We're after a rear wall for a small indoor robot's cover, one a year. It's glued between side walls 94 mm apart and 95 mm high, and a loose lid lies on top.

Measure from the centre line and the base plate's top. A USB B plug goes into the controller through this wall, centred 11.5 to the car's left and 17 up. Its grip is 12 wide and 11 high and has to pass the wall. The boards inside need some cooling air.

The plug's lead is 2.8 mm thick and far too long. Its slack should lie inside the box, and the lead has to stay put where it goes in and comes out again, without any fitting. Students must be able to free it by hand with the lid off. Keep the weight down.

The wall carries only a share of the lid's load, so it is 3 mm foam board, laser-cut to 94 x 95.

A notch open at the foot takes the plug: 18 wide and 25 high, with 3 mm corners. That clears the grip by 3 at each side and about 2.5 above, and the rest of the notch lets air in. Being open below, it also lets the wall lift off over the plug.

For the lead I cut two slits down from the top edge, 10 to each side of the centre and 12 deep. They are 2.5 wide, so the foam pinches the 2.8 lead by 0.3. The lead goes in by one and out by the other, with its slack between them inside. Once the lid is off, it lifts straight out.

The part in FreeCAD (millimetres):

```python
"""Box rear."""

import FreeCAD as App
import Part
from FreeCAD import Vector

SIDES = (1, -1)  # left, right
FOAM_T = 3  # paper-faced foam board
BOX_W = 100
BOX_H = 98
BOX_IN, WALL_H = BOX_W - 2 * FOAM_T, BOX_H - FOAM_T
USB_NOTCH = (18, 25)
USB_SLIT, USB_SLIT_X = (2.5, 12), 10  # they pinch the USB lead
UNO_W = 53.3
USB_B_Y = 38.1


def both(x, y):
    return [(side * x, y) for side in SIDES]


def slit(x, y):
    """A slit down from the edge at y, with a round end."""
    r = USB_SLIT[0] / 2
    end = y - USB_SLIT[1] + r
    top = y + USB_SLIT[1]
    a, b = Vector(x - r, end, 0), Vector(x + r, end, 0)
    c, d = Vector(x + r, top, 0), Vector(x - r, top, 0)
    wire = Part.Wire([
        Part.Arc(a, Vector(x, end - r, 0), b).toShape(),
        Part.LineSegment(b, c).toShape(),
        Part.LineSegment(c, d).toShape(),
        Part.LineSegment(d, a).toShape(),
    ])
    return Part.Face(wire).extrude(Vector(0, 0, FOAM_T))


rear = Part.makeBox(BOX_IN, WALL_H, FOAM_T, Vector(-BOX_IN / 2, 0, 0))

# for the USB plug and for cooling air
notch = Part.makeBox(USB_NOTCH[0], 2 * USB_NOTCH[1], FOAM_T,
                     Vector(USB_B_Y - UNO_W / 2 - USB_NOTCH[0] / 2, -USB_NOTCH[1], 0))
notch = notch.makeFillet(3, [e for e in notch.Edges if e.BoundBox.ZLength > FOAM_T / 2])
rear = rear.cut(notch)

# in use the lead goes in by one and out by the other, and its slack lies in the box
for x, y in both(USB_SLIT_X, WALL_H):
    rear = rear.cut(slit(x, y))

result = rear
Part.show(result)
```
